Birds stand on this rail to eat from the tray of a hanging feeder, and it keeps the seed from being swept off. There is one along each long side, so 40,000 are needed a year.

Datum: the underside of the tray floor, at the middle of its length.

- The floor is 325 mm long and 19 mm thick. Its edge has two 2.5 mm pilots, 71 mm either side of the middle and 9.5 mm up, for 3.5 x 45 mm countersunk screws with 7 mm heads.
- Seed comes out of a slot 14.7 mm high, 45 mm inside the rail. Birds scatter it from there.
- The roof's drip edge hangs 33 mm out from the floor's edge. The rail must stay well inside it.
- A squirrel may pull with 6 N anywhere on the rail.
- It stays outdoors, and feet and hands touch it, so no screw head may stand out.

A pine strip, 36 mm high and 16 mm thick, does both jobs. It stands 17 mm above the floor, higher than the seed slot, and its top is a perch that lies 17 mm inside the drip edge. At 335 mm it covers the floor's whole length.

The strip is planed and cut to length. A router then rounds both outer edges to 4 mm and sinks the screw holes. These lie symmetrically about the middle, so the same piece fits either side.

Each hole has an 8 mm recess that puts the screw head 1.5 mm below the face. The screw keeps 30 mm of its length in the floor.

The worst pull is outward at the top of one end. The rail then pries about its lower edge: 6 x 36 / 9.5 = 23 N, and the overhang raises that to 38 N on the nearer screw. Over 30 mm of thread this is about 0.12 N/mm².

The part in CadQuery (millimetres):

```python
"""Rail. Lies on its inner face, with its lower edge on y = 0."""

import cadquery as cq

LENGTH = 335  # rails and roof
FLOOR_T = 19
RAIL_H, RAIL_T = 36, 16
EDGE_R = 4  # outer edges of the rails, and the eaves
RAIL_SCREW_X = 71
RECESS_D, RECESS_DEPTH = 8, 1.5  # the rail screws lie below the face
BODY_SCREW = (3.5, 45)
CLEARANCE_D = 3.8
SIDES = (-1, 1)
RAIL_HOLES = [(x * RAIL_SCREW_X, FLOOR_T / 2) for x in SIDES]

cone_top = RAIL_T - RECESS_DEPTH + RECESS_D / 2 - BODY_SCREW[0]

rail = (
    cq.Workplane("XY")
    .box(LENGTH, RAIL_H, RAIL_T, centered=(True, False, False))
    .edges("|X and >Z")
    .fillet(EDGE_R)
    .copyWorkplane(cq.Workplane("XY", origin=(0, 0, cone_top)))
    .pushPoints(RAIL_HOLES)
    .circle(RECESS_D / 2)
    .cutBlind(RECESS_DEPTH)
    .pushPoints(RAIL_HOLES)
    .cskHole(CLEARANCE_D, RECESS_D, 90)
)

result = rail
```
